We need the main body of a small thumb piano, 20,000 a year. It carries everything else and encloses the air that makes the instrument loud.

Measure from the lower end and the centreline.
- A spruce soundboard, 132 × 152 with R3 corners and its grain lengthwise, is glued on top and must be sealed all round.
- A bridge on that board, 86 to 98 mm up, must stand over hollow space.
- Five ST3.9 tapping screws come through the board 121.5 mm up, at 0, ±30 and ±48 mm, and reach 19.5 mm into the body. Each pulls about 390 N, permanently.
- The player's fingers reach the back about 75 mm up and 60 to 65 mm apart, and should be able to open and close the air space there.

Keep it under 30 mm thick and 220 g. Homes at 30 to 60% humidity.

The screws want solid wood and the bridge wants a hollow, so I rout one block and leave its head solid. A separate anchor block would add a glue joint right where the permanent pull is.

Ash, grain lengthwise, swells about as much as the spruce glued to it and holds screws well. The block is 28 thick. The chamber runs from 7 to 108 mm up, 118 wide and 24 deep, which leaves 7 mm walls to glue on and a 4 mm back. It ends 10 mm beyond the bridge. Its corners are R9, so a sturdy cutter can go round them.

Pilots are Ø3 and 21 deep, 1.5 deeper than the screws reach, with 12 mm of wood between them and the chamber. Two Ø8 holes through the back, 76 mm up and 64 apart, fall under the fingers.

The back's outer edges are rounded R1 for the hands, and the outside is varnished. Mass is about 275 cm³ × 0.68 = 187 g.

CAD program (FreeCAD, mm):

```python
"""Body."""

import FreeCAD as App
import Part
from FreeCAD import Vector

WIDTH, LENGTH, CORNER_R, EDGE_R = 132, 152, 3, 1
BODY_T = 28
WALL, BACK_T, POCKET_R = 7, 4, 9
CHAMBER_END = 108  # from here to the head the body is solid, and takes the screws
FINGER_D, FINGER_HOLES = 8, [(-32, 76), (32, 76)]
SCREW_Y, SCREW_XS = 121.5, (-48, -30, 0, 30, 48)
PILOT_D = 3
PILOT_DEPTH = 21


def rounded_box(width, length, height, radius, y, z):
    box = Part.makeBox(width, length, height, Vector(-width / 2, y, z))
    upright = [e for e in box.Edges if e.BoundBox.ZLength > height / 2]
    return box.makeFillet(radius, upright)


body = rounded_box(WIDTH, LENGTH, BODY_T, CORNER_R, 0, -BODY_T)
bottom_edges = [e for e in body.Edges if e.BoundBox.ZMax < -BODY_T / 2]
body = body.makeFillet(EDGE_R, bottom_edges)

chamber = rounded_box(
    WIDTH - 2 * WALL, CHAMBER_END - WALL, BODY_T - BACK_T, POCKET_R, WALL, BACK_T - BODY_T
)

finger_holes = [
    Part.makeCylinder(FINGER_D / 2, BODY_T, Vector(x, y, -BODY_T)) for x, y in FINGER_HOLES
]

pilots = [
    Part.makeCylinder(PILOT_D / 2, PILOT_DEPTH, Vector(x, SCREW_Y, -PILOT_DEPTH))
    for x in SCREW_XS
]

result = body.cut(chamber)
for hole in finger_holes + pilots:
    result = result.cut(hole)

Part.show(result)
```
